A robot's elbow reducer drives the next joint's housing through this flange. Weight here loads the shoulder, so keep it light. Datum: the reducer's output ring face, z toward the next housing.

- Next housing at z = 10: 32 mm pilot bore; eight M5 screws, drawn to 6.3 kN, on a 58 mm circle at ±26°, ±64°, ±102° and ±140°, needing 6.5 mm of thread; 4 mm dowel at 0°.
- Output ring: 85 mm across, to be centred; sixteen M4 threads on a 77 mm circle from 0°. Grease lies behind the M5 circle.
- Fixed screw heads: 109 mm across, up to z = −6.
- Fixed housing: 116 mm across, ends at z = −11.
- Cable tube: 18.04 mm press seat, z = 8.5 to 17.5. Shaft seal: 32 x 4 mm from z = 1. Shaft: 25 mm, to z = 6.5.
- 8 mm gauge pin at 0° marks zero.
- 157 N m peak; 400 a year.

The flange is turned from 6061-T6 bar, drilled, tapped and painted. It is a 116 mm disc, 10 mm thick over the output ring and 12 mm outside it, flush with the fixed housing.

The eight M5 hold 8 x 6,300 x 0.15 x 0.029 = 219 N m by friction, against 157. Their threads lie over the grease, so they are blind, with flat-bottomed holes that leave a 1 mm floor. The sixteen M4 heads sink 4.5 mm, and the next housing sits flat over them.

A 31.94 mm boss centres that housing. It stands 7.5 mm high, which gives the cable tube its full 9 mm press seat.

At the rim a skirt with a 2 mm wall runs back round the fixed screw heads, 1.5 mm clear of them, and leaves a 1 mm gap to the housing. Between skirt and ring pilot I turn a groove from 90 to 110 mm across and 8 mm deep. It takes out 25 cm³, or 68 g, and leaves a 4 mm floor. A 0.6 mm groove at 0° takes the gauge pin.

CAD program (build123d, mm):

```python
"""Elbow output flange. Here z = 0 is the reducer's seat in the fixed housing; the output ring's face is at z = -34, and the next housing lies toward -z."""

import math
from dataclasses import dataclass, replace
from build123d import *

POSE = {"J1": 110, "J2": 0, "J3": 24, "J4": 20, "J5": 17, "J6": 0}
PITCH = {3: 0.5, 4: 0.7, 5: 0.8, 6: 1, 8: 1.25, 10: 1.5, 12: 1.75}
CLEAR = {3: 3.4, 4: 4.5, 5: 5.5, 6: 6.6, 8: 9, 10: 11, 12: 14}
COUNTERBORE = {3: 6, 4: 8, 5: 10, 6: 11, 8: 14, 10: 20}
DOWEL_LENGTH = {3: 8, 4: 10, 8: 20}
LINK_PLAY = 0.06  # off a pilot between two links: it takes up the scatter of the dowel's distance
EDGE = 0.5  # lead-in chamfer, and the break on edges that a hand meets
JOINT_GAP = 1  # between a housing and its output flange
ZERO_PIN, ZERO_DEPTH, ZERO_LENGTH = 8, 0.6, 7  # at a joint's zero, a gauge pin lies in the grooves of housing and flange


@dataclass(frozen=True)
class Link:
    """A bolted face between two links: pilot, bolt circle and one dowel at 0 degrees."""
    pilot: float
    pcd: float
    m: int
    length: int  # of the screws
    grip: float  # metal under their heads
    pin: int
    angles: tuple = tuple(22.5 + 45 * k for k in range(8))
    wider: tuple = (0, ())  # a second bolt circle, and its angles

    bolts = property(lambda link: polar(link.pcd, link.angles) + polar(*link.wider))


def both_ways(*angles):
    return tuple(side * angle for side in (1, -1) for angle in angles)


LARGE_LINK = Link(32, 76, 6, 16, 7.5, 4, tuple(range(-162, 180, 36)))
SHOULDER_LINK = replace(LARGE_LINK, pcd=112, angles=both_ways(86.5), wider=(122, both_ways(7, 59, 72)))
ELBOW_LINK = Link(32, 58, 5, 16, 8.5, 4, both_ways(26, 64, 102, 140))
WRIST_LINK = Link(22, 58, 5, 16, 6.5, 3, both_ways(69, 97), (76, both_ways(9)))
UPPER_LINK = Link(84, 100, 6, 20, 11, 4, tuple(90 * k + a for k in range(4) for a in (-15, 15)))
ROLL_LINK = Link(57, 82, 4, 16, 8, 3)
FORE_LINK = Link(62, 74, 4, 16, 8, 3)
CAN_FLANGE = 4
CAN_WALL = 6
SHIELD_T = 4
SHIELD_STEP = 0.5  # its register is so much wider than the stator, and stays free of glue
SHIELD_HUB = 10
ROTOR_OVERHANG = 2
TUBE_COLLAR = 1
NOSE_STAND = 1.5  # the rotor shaft ends this far beyond its nose seal
SPLINE_PILOT = 2
SHIM_T = 1  # between brake and screen; picked for each joint from 0.3 to 1.7, in steps of 0.05
SCREEN_T = 3
PILLAR = 18
BOARD_T = 1.6
READ_GAP = 1.4  # board to encoder rings; the readers are 0.9 high
TUBE_STAND = 5
TUBE_NOSE = 3.5


@dataclass(frozen=True)
class Board:
    name: str
    d: float
    bore: float
    notches: tuple  # cable ways past it: angle, inner radius, width


HEAVY_BOARD = Board("Heavy drive board", 96, 19.5, ((0, 36, 14), (180, 38, 18)))
WRIST_BOARD = Board("Drive board", 76, 14, ((0, 30, 12), (180, 31, 16)))


@dataclass(frozen=True)
class WaveSpring:
    """Stock preload washer for a bearing's bore, with three waves."""
    outside: float
    inside: float
    sheet: float
    free: float
    fitted: float
    newtons: float


@dataclass(frozen=True)
class Shafting:
    """What sits along a rotor shaft."""
    name: str
    bearing: str
    journal: float
    bearing_d: float
    seal_d: float
    drive_d: float  # seats of the wave generator and the brake disc
    flats: float
    groove: tuple  # DIN 471: diameter, clip thickness
    journal_groove: tuple  # the same, at the front bearing
    nose: float
    nose_tip: float  # small end of its cone
    nose_seal: tuple  # outside, width
    bore: float
    tube: tuple  # outside, inside
    tube_end: tuple  # diameter of both ends, length of the seat in the flange
    tube_bearing: tuple  # number, outside
    brake: tuple  # diameter, length, bolt circle
    brake_screw: int  # length
    board: Board
    spring: WaveSpring
    grams: dict


HEAVY = Shafting("Heavy", "6806", 30, 42, 37, 28, 26, (26.6, 1.5), (28.6, 1.5), 25, 22.5, (32, 4), 21, (20, 16), (18, 9), ("6704", 27), (70, 18, 64), 28, HEAVY_BOARD,
                 WaveSpring(41.6, 35, 0.5, 4, 2, 75), dict(bearing=25, tube_bearing=6, brake=340, disc=30, ring=21, spring=1.6, clip=3.2))
LIGHT = Shafting("Light", "6804", 20, 32, 26, 18, 16.5, (17, 1.2), (19, 1.2), 16, 14, (22, 3), 13, (12, 10), (11.8, 6), ("6701", 18), (49, 13, 42), 22, WRIST_BOARD,
                 WaveSpring(31.6, 26.4, 0.4, 3, 1.6, 50), dict(bearing=18, tube_bearing=3, brake=115, disc=12, ring=19, spring=0.7, clip=1.3))


@dataclass(frozen=True, eq=False)
class Drive:
    """One size of joint drive: hat-type strain wave unit and frameless motor."""
    name: str
    shaft: Shafting
    size: int
    flange_d: float
    pcd: float
    m: int
    screws: tuple  # lengths: through the outer ring, into the circular spline
    ring_l: float  # outer ring with the flexspline's brim
    length: float
    spline_d: float
    out_pcd: float
    out_start: float  # angle of the first of the circular spline's sixteen threads
    flex_d: float
    wave_w: float
    key: tuple  # DIN 6885 A, in a size that the hollow shaft's wall takes: width and height, length
    keyways: tuple  # their depths in the shaft and in the wave generator
    o_rings: tuple  # bore at the brim, bore at the circular spline, cord
    out_t: float  # output flange
    seat_bore: float  # the housing's bulkhead
    seat_t: float
    lead_notch: tuple  # in it, for the stator's leads and their plug: width, outer radius; the large bore has room without one
    stator_d: float
    stack: float
    winding: float  # height of an end winding
    gap_d: float
    rotor_bore: float
    rotor_seat: float  # on the shaft; a hub makes up the rest
    stack_z: float
    can_end: float
    motor_nm: float
    amps: float  # the drive's limit without end
    rated: float
    peak: float
    brake: tuple  # name, N m, watts
    grams: dict

    wave_z = property(lambda d: 3 - d.length)
    key_seat = property(lambda d: Plane((0, d.shaft.drive_d / 2 - d.keyways[0], d.wave_z + d.wave_w / 2), x_dir=(0, 0, 1), z_dir=(0, 1, 0)))
    bearing_z = property(lambda d: d.back - SHIELD_HUB)
    back = property(lambda d: d.can_end + SHIELD_T)
    rotor_z = property(lambda d: (d.stack_z - ROTOR_OVERHANG, d.stack_z + d.stack + ROTOR_OVERHANG))
    shim_z = property(lambda d: d.back + d.shaft.brake[1])
    screen_z = property(lambda d: d.shim_z + SHIM_T)
    board_z = property(lambda d: d.screen_z + SCREEN_T + PILLAR)
    ring_z = property(lambda d: d.board_z - READ_GAP)
    seal_z = property(lambda d: -d.length - 1 - d.shaft.nose_seal[1])
    nose_z = property(lambda d: d.seal_z - NOSE_STAND)
    face = property(lambda d: -d.length - d.out_t)
    collar_z = property(lambda d: d.nose_z - 1 - TUBE_COLLAR)
    boss_z = property(lambda d: d.collar_z - d.shaft.tube_end[1])
    tube_z = property(lambda d: (d.boss_z - TUBE_NOSE, d.board_z + BOARD_T + TUBE_STAND))
    spline_taps = property(lambda d: polar(d.out_pcd, [d.out_start + 22.5 * k for k in range(16)]))
    can_d = property(lambda d: d.stator_d + 2 * CAN_WALL)
    register_d = property(lambda d: d.stator_d + SHIELD_STEP)


LARGE = Drive("Large", HEAVY, size=32, flange_d=142, pcd=132, m=5, screws=(40, 12), ring_l=28, length=42, spline_d=110,
              out_pcd=100, out_start=11.25, flex_d=83, wave_w=14, key=(3, 12), keyways=(1.8, 1.4), o_rings=(118, 87, 1.5), out_t=11, seat_bore=121, seat_t=10, lead_notch=(),
              stator_d=85, stack=23, winding=5.5, gap_d=63, rotor_bore=51, rotor_seat=33, stack_z=11, can_end=44,
              motor_nm=2.4, amps=15, rated=130, peak=265, brake=("Heavy", 3.2, 12), grams=dict(flex=1190, spline=1080, wave=320, key=0.8, stator=464, rotor=191))
MEDIUM = Drive("Medium", HEAVY, size=25, flange_d=110, pcd=102, m=4, screws=(35, 10), ring_l=24, length=34, spline_d=85,
               out_pcd=77, out_start=0, flex_d=64, wave_w=11, key=(3, 8), keyways=(1.8, 1.4), o_rings=(90, 67, 1.5), out_t=10, seat_bore=93, seat_t=9, lead_notch=(16, 53),
               stator_d=70, stack=18, winding=5, gap_d=51, rotor_bore=40, rotor_seat=40, stack_z=11, can_end=39,
               motor_nm=1.25, amps=10, rated=67, peak=157, brake=("Medium", 1.2, 8), grams=dict(flex=590, spline=500, wave=140, key=0.5, stator=273, rotor=112))
SMALL = Drive("Small", LIGHT, size=17, flange_d=80, pcd=74, m=3, screws=(30, 10), ring_l=20, length=26.5, spline_d=60,
              out_pcd=54, out_start=0, flex_d=43, wave_w=8, key=(2, 6), keyways=(1.2, 1), o_rings=(64, 46, 1), out_t=9.5, seat_bore=66, seat_t=7, lead_notch=(13, 39.5),
              stator_d=50, stack=14, winding=4, gap_d=35, rotor_bore=26, rotor_seat=26, stack_z=10, can_end=33,
              motor_nm=0.42, amps=4.4, rated=24, peak=54, brake=("Light", 0.4, 5), grams=dict(flex=285, spline=220, wave=55, key=0.17, stator=113, rotor=49))
WALL = 4
SPOT_FACE = 2
CAP_SCREWS, BESIDE_GAPS = (0, 120, 240), (60, 180, 300)  # the second where the lip has gaps


@dataclass(frozen=True)
class Cap:
    d: float
    top: float
    seam: tuple  # height of the oblique rim: far side, on the axis, branch side
    screws: tuple = CAP_SCREWS


@dataclass(frozen=True, eq=False)
class Housing:
    drive: Drive
    cap: Cap
    front: float  # output end of the barrel
    nose_d: float
    out_d: float  # of the output flange
    seat: float  # of the reducer
    branch_d: float
    branch: float  # axis to the branch's face
    blend: float
    link: Link
    tapped: bool  # a tube's flange is screwed on from outside; else the screws stand inside
    mark: float  # angle of the zero groove
    spline: tuple = tuple(range(16))  # the circular spline's threads that take a screw
    lip_gap: tuple = ()  # between these angles, on both sides, the lip is left out for the link screws' key

    spline_screws = property(lambda h: [h.drive.spline_taps[k] for k in h.spline])
    face = property(lambda h: h.seat + h.drive.face)
    rim = property(lambda h: h.front - h.seat - JOINT_GAP)  # of the output flange, from the seat
    bulkhead = property(lambda h: (h.seat + CAN_FLANGE, h.seat + CAN_FLANGE + h.drive.seat_t))
    mouth = property(lambda h: max(h.nose_d - 2 * WALL, h.drive.flange_d))
    flange_t = property(lambda h: 3 * h.link.m if h.tapped else h.link.grip + SPOT_FACE)


BASE_CAP = Cap(148, 103, (-32, 28, 78), BESIDE_GAPS)
SHOULDER_CAP = Cap(148, 82, (-22, 21, 65))
ELBOW_CAP = Cap(116, 113, (16, 41, 66))
ROLL_CAP = Cap(116, 80, (-30, 32, 62))
WRIST_CAP = Cap(96, 79, (-20, 16, 51), BESIDE_GAPS)
EVERY_OTHER = both_ways(1, 3, 5, 7)
HOUSINGS = {
    "J1": Housing(LARGE, BASE_CAP, -77, 148, 148, -47, 144, 77, 2.5, SHOULDER_LINK, False, 270, lip_gap=(90, 138)),
    "J2": Housing(LARGE, SHOULDER_CAP, -77, 148, 148, -47, 112, 94, 5, UPPER_LINK, True, 90),
    "J3": Housing(MEDIUM, ELBOW_CAP, -62, 116, 116, -39, 112, 74, 4, UPPER_LINK, True, 270),
    "J4": Housing(SMALL, ROLL_CAP, -104, 98, 96, -81, 112, 60, 1.5, ELBOW_LINK, False, 180, EVERY_OTHER),
    "J5": Housing(SMALL, WRIST_CAP, -55, 96, 96, -32, 84, 68, 5, FORE_LINK, True, 270, both_ways(1, 2, 5, 7)),
    "J6": Housing(SMALL, WRIST_CAP, -80, 96, 92, -47.5, 92, 50, 1.5, WRIST_LINK, False, 90, EVERY_OTHER, (116, 151)),
}
DOWN = (Align.CENTER, Align.CENTER, Align.MAX)


def polar(pcd, angles):
    return [(pcd / 2 * math.cos(math.radians(a)), pcd / 2 * math.sin(math.radians(a))) for a in angles]


def level(z, way=1):
    """The face at z that looks up (1) or down (-1)."""
    return Plane((0, 0, z), x_dir=(1, 0, 0), z_dir=(0, 0, way))


def stepped(start, steps, inside=False, edge=EDGE):
    """A turned outline (radius, z) from steps (diameter, up to z), with its outer corners chamfered."""
    way, line, z0 = (-1 if inside else 1), [], start
    for k, (d, z1) in enumerate(steps):
        rises = [way * (d - steps[n][0]) / 2 if 0 <= n < len(steps) else 2 * edge for n in (k - 1, k + 1)]
        low, high = (min(edge, round(0.6 * rise, 1)) for rise in rises)
        line += [(d / 2 - way * low, z0), (d / 2, z0 + low)] if low > 0 else [(d / 2, z0)]
        line += [(d / 2, z1 - high), (d / 2 - way * high, z1)] if high > 0 else [(d / 2, z1)]
        z0 = z1
    return line


def half_section(outer, inner=None):
    """The sketch between two outlines that a revolve about Z takes."""
    with BuildSketch(Plane.XZ) as section:
        Polygon(*outer, *reversed(inner or [(0, outer[0][1]), (0, outer[-1][1])]), align=None)
    return section.sketch


def ring_section(inside, outside, z0, z1, edge=0.3):
    return half_section(stepped(z0, [(outside, z1)], edge=edge), stepped(z0, [(inside, z1)], True, edge))


@dataclass(frozen=True)
class Holes:
    """Like holes that go into a face: "drill", "tap", "ream", or "sink" with a flat bottom."""
    kind: str
    d: float
    face: Plane
    spots: list
    depth: float
    blind: bool = False
    point: int = 140  # of the drill
    fine: float = 0  # pitch, if it isn't the coarse one
    edge: float = 0  # chamfer of a mouth that lies open to the hand

    pitch = property(lambda h: h.fine or PITCH.get(h.d, 0))
    core = property(lambda h: h.d - {"tap": h.pitch, "ream": 0.1}.get(h.kind, 0))
    run_on = property(lambda h: {"tap": 1.5 * h.pitch, "ream": 0.6}.get(h.kind, 0))


def drill(*patterns):
    """Cuts the holes from the part that is being built."""
    for holes in patterns:
        with Locations(*[holes.face.location * Pos(*spot) for spot in holes.spots]):
            Cylinder(holes.d / 2, holes.depth, align=DOWN, mode=Mode.SUBTRACT)
            if holes.blind and holes.run_on:
                Cylinder(holes.core / 2, holes.depth + holes.run_on, align=DOWN, mode=Mode.SUBTRACT)
            if holes.edge:
                Cone(holes.d / 2, holes.d / 2 + holes.edge, holes.edge, align=DOWN, mode=Mode.SUBTRACT)


def dowel_depth(d):
    return DOWEL_LENGTH[d] / 2 + 0.3


def dowel_holes(d, face, spots):
    """Blind on both sides of a joint, so that the dowel is shut in."""
    return Holes("ream", d, face, spots, dowel_depth(d), True)


def zero_spot(h, angle):
    """Where the gauge pin's axis lies: on one radius for both grooves, so a housing that is wider than its flange has the deeper one."""
    return polar(h.out_d + ZERO_PIN - 2 * ZERO_DEPTH, [angle])[0]


def twists(pose):
    """How far each output is turned in its housing."""
    return {"J1": 180 - pose["J1"], "J2": pose["J2"], "J3": pose["J3"] - 90, "J4": 180 - pose["J4"], "J5": -pose["J5"], "J6": -pose["J6"]}


OUTPUTS = {"Large output flange": (HOUSINGS["J1"], LARGE_LINK), "Shoulder output flange": (HOUSINGS["J2"], SHOULDER_LINK), "Elbow output flange": (HOUSINGS["J3"], ELBOW_LINK),
           "Roll output flange": (HOUSINGS["J4"], ROLL_LINK), "Wrist output flange": (HOUSINGS["J5"], WRIST_LINK)}
POCKET_W, POCKET_FLOOR = 10, 4  # lightening groove of the J1 and J3 flanges


def flange_mark(h):
    """The angle of an output flange's zero groove."""
    return next(h.mark - twist for j, twist in twists(dict.fromkeys(POSE, 0)).items() if HOUSINGS[j] is h)


def reducer_side(d):
    """Bores toward the reducer: tube seat, room for the tube's collar and the shaft's end, seal seat, pilot of the circular spline."""
    s = d.shaft
    return [(s.tube_end[0], d.collar_z), (s.nose + 2, d.seal_z), (s.nose_seal[0], -d.length), (d.spline_d, SPLINE_PILOT - d.length)]


def spline_holes(h, face):
    d, bolts = h.drive, h.spline_screws
    head = d.face + d.m + 0.5
    return [Holes("sink", COUNTERBORE[d.m], level(face, -1), bolts, head - face, True), Holes("drill", CLEAR[d.m], level(head, -1), bolts, -d.length - head)]


def output_outlines(h, link):
    d, rim, outside = h.drive, h.rim, h.out_d
    skirt = [(outside - 4, rim)] if rim > SPLINE_PILOT - d.length else []
    return stepped(d.boss_z, [(link.pilot - LINK_PLAY, d.face), (outside, rim)]), stepped(d.boss_z, reducer_side(d) + skirt, True)


def output_holes(h, link):
    """Threads over the reducer's grease are blind, with 1 mm of floor under a flat-bottomed hole."""
    d, face, bolts = h.drive, level(h.drive.face, -1), link.bolts
    threads = (Holes("tap", link.m, face, bolts, d.out_t + SPLINE_PILOT) if link.pcd > d.out_pcd
               else Holes("tap", link.m, face, bolts, d.out_t - 1 - 1.5 * PITCH[link.m], True, point=180))
    return [*spline_holes(h, d.boss_z if link.pilot > d.flex_d else d.face), threads, dowel_holes(link.pin, face, polar(link.pcd, [0]))]


def output_pocket(d, link):
    """Middle diameter of the lightening groove; a flange with threads out there has none."""
    return d.spline_d + 5 + POCKET_W if link.pcd < d.out_pcd else None


def output_flange(h, link):
    d = h.drive
    with BuildPart() as flange:
        revolve(half_section(*output_outlines(h, link)), Axis.Z)
        if middle := output_pocket(d, link):
            revolve(ring_section(middle - POCKET_W, middle + POCKET_W, d.face + POCKET_FLOOR, 0, 0), Axis.Z, mode=Mode.SUBTRACT)
        with Locations((*zero_spot(h, flange_mark(h)), h.rim)):
            Cylinder(ZERO_PIN / 2, ZERO_LENGTH, align=DOWN, mode=Mode.SUBTRACT)
        drill(*output_holes(h, link))
    return flange.part


result = output_flange(*OUTPUTS['Elbow output flange'])
```
